A folding cart post swings between two side plates on a 31.9 mm wide block. Design the plate on the side facing the cart's middle, for one hand of bracket: 1,000 a year.

Origin at the pivot; x toward the end wall, z up, y toward the cart's middle.
- Block: x from −20 to 45.5, floor at z = −34.5. M5 threads at (26, 31) and (31, −11); 4 mm dowels at (24, 15) and (24, −27).
- Pivot sleeve: 7.95 mm.
- Lock button: 9.9 mm, sprung outward, at (0, 30) with the post up. It pushes sideways with up to 1,200 N. Its tip stands 20.5 mm from the post's centre plane, and a fingertip must push it in 4.7 mm. The post folds toward −x through 91.2° and must lock there too.
- The tray's rim is at z = 36. Above it, stay inside x = 44.5, because a lid closes round the bracket. The lid's 6 mm pin comes along x at y = 30, z = 52, and needs a hole to enter.

Lock and pivot must stay true to the block, so the plate is located by two 4 mm dowels and only held by its screws. It is 2.5 mm 5052-H32, laser cut, folded once, tumbled and anodised. The pivot, lock and dowel holes are reamed in one jig.

The lock hole is 10 mm, with a 15.5 mm dish round it. The button has to go 2.65 mm below the plate's outer face, and the dish lets a fingertip follow. That leaves 0.85 mm of straight hole, where 1,200 N gives 1,200 / (9.9 × 0.85) = 143 MPa, against a yield of 193.

As the post folds, the button rides on the plate's inner face and then snaps into a 10.4 mm notch in the nose, which reaches to x = −32.

At the rear the plate turns toward the cart's middle as an ear, from z = 40.5 to 59, above the rim. A 7 mm hole in it takes the lid's pin. The ear's outer face is at x = 44.5, so the lid closes past it.

The part in CadQuery (millimetres):

```python
"""Inner cheek A."""

from math import asin, cos, degrees, radians, sin
import cadquery as cq

LENGTH = 790
DECK = 175
T, BEND_R = 2.5, 2.5  # all sheet pieces
EDGE = T + BEND_R
END = LENGTH / 2
FLOOR = DECK + T
M5 = 5.5
MAT = (770, 502, 3)
KEEPER_D = 7
POST_X = 347
PIVOT_Z, LOCK_R = 212, 30
PIVOT_D = 8
SPIGOT_D = 31.7
SPIGOT_PLAY = 0.2
LOCK_D = 10
GAP, BACK, BASE = SPIGOT_D + SPIGOT_PLAY, END - T - POST_X, FLOOR - PIVOT_Z
CHEEK_TOP, CHEEK_R, CHEEK_STEP, BLOCK_TOP, BLOCK_FRONT = 59, 26, (-32, -15, 33), 40, -20
CHEEK_SCREWS = [(26, 31), (31, -11)]
DOWEL_D = 4
DOWELS = [(24, 15), (24, -27)]
DISH_D, STOW_W = 15.5, LOCK_D + 0.4  # dish for a fingertip, and the notch that locks a folded post
FOLD = 90 + degrees(asin((-BASE - SPIGOT_D / 2 - MAT[2]) / (POST_X + MAT[0] / 2)))  # the tip lies on the mat
EAR_Y, EAR_Z, EAR_END = 30, 52, 37  # hole for the case plunger, from the post's centre line
CASE_PLAY = 1

y, back = (GAP + T) / 2, BACK - CASE_PLAY
inside, outside = y - T / 2, y + T / 2
nose, low, high = CHEEK_STEP
stow_x, stow_z = -LOCK_R * sin(radians(FOLD)), LOCK_R * cos(radians(FOLD))
r = STOW_W / 2
notch = [(nose, stow_z + r), (stow_x + r, stow_z + r), (stow_x + r, stow_z - r), (nose, stow_z - r)]
rear, flange = back - EDGE, BLOCK_TOP + 0.5
root = outside + BEND_R


def near(point):
    """Selects the edge across the sheet that lies nearest to a point of the outline."""
    return cq.selectors.NearestToPointSelector((point[0], y, point[1]))


cheek = (
    cq.Workplane("XZ", origin=(0, inside, 0))
    .polyline([(BLOCK_FRONT, BASE), (rear, BASE), (rear, CHEEK_TOP), (BLOCK_FRONT, CHEEK_TOP), (BLOCK_FRONT, high),
               (nose, high), *notch, (nose, low), (BLOCK_FRONT, low)])
    .close()
    .extrude(-T)
    .edges(near((BLOCK_FRONT, CHEEK_TOP))).fillet(CHEEK_R - 1)
    .edges(near((nose, high)) + near((nose, low))).fillet(8)
    .edges(near(notch[1]) + near(notch[2])).fillet(LOCK_D / 2)
    .edges(near(notch[0]) + near(notch[3])).fillet(0.5)
    .pushPoints([(0, 0)]).hole(PIVOT_D)
    .pushPoints(CHEEK_SCREWS).hole(M5)
    .pushPoints(DOWELS).hole(DOWEL_D)
    .copyWorkplane(cq.Workplane("ZX", origin=(0, outside, 0)))
    .pushPoints([(LOCK_R, 0)]).cskHole(LOCK_D, DISH_D, 118)
)

# the bend and the ear
ear = (
    cq.Workplane("XY", origin=(0, 0, flange))
    .moveTo(rear - T, inside)
    .lineTo(rear, inside)
    .tangentArcPoint((back, root), relative=False)
    .lineTo(back, EAR_END)
    .lineTo(back - T, EAR_END)
    .lineTo(back - T, root)
    .tangentArcPoint((rear, outside), relative=False)
    .lineTo(rear - T, outside)
    .close()
    .extrude(CHEEK_TOP - flange)
    .faces(">Y").edges("|X").edges("<Z").chamfer(5)
    .faces(">Y").edges("|X").edges(">Z").fillet(2)
    .copyWorkplane(cq.Workplane("YZ", origin=(back, 0, 0)))
    .pushPoints([(EAR_Y, EAR_Z)]).hole(KEEPER_D)
)

result = cheek.union(ear)
```
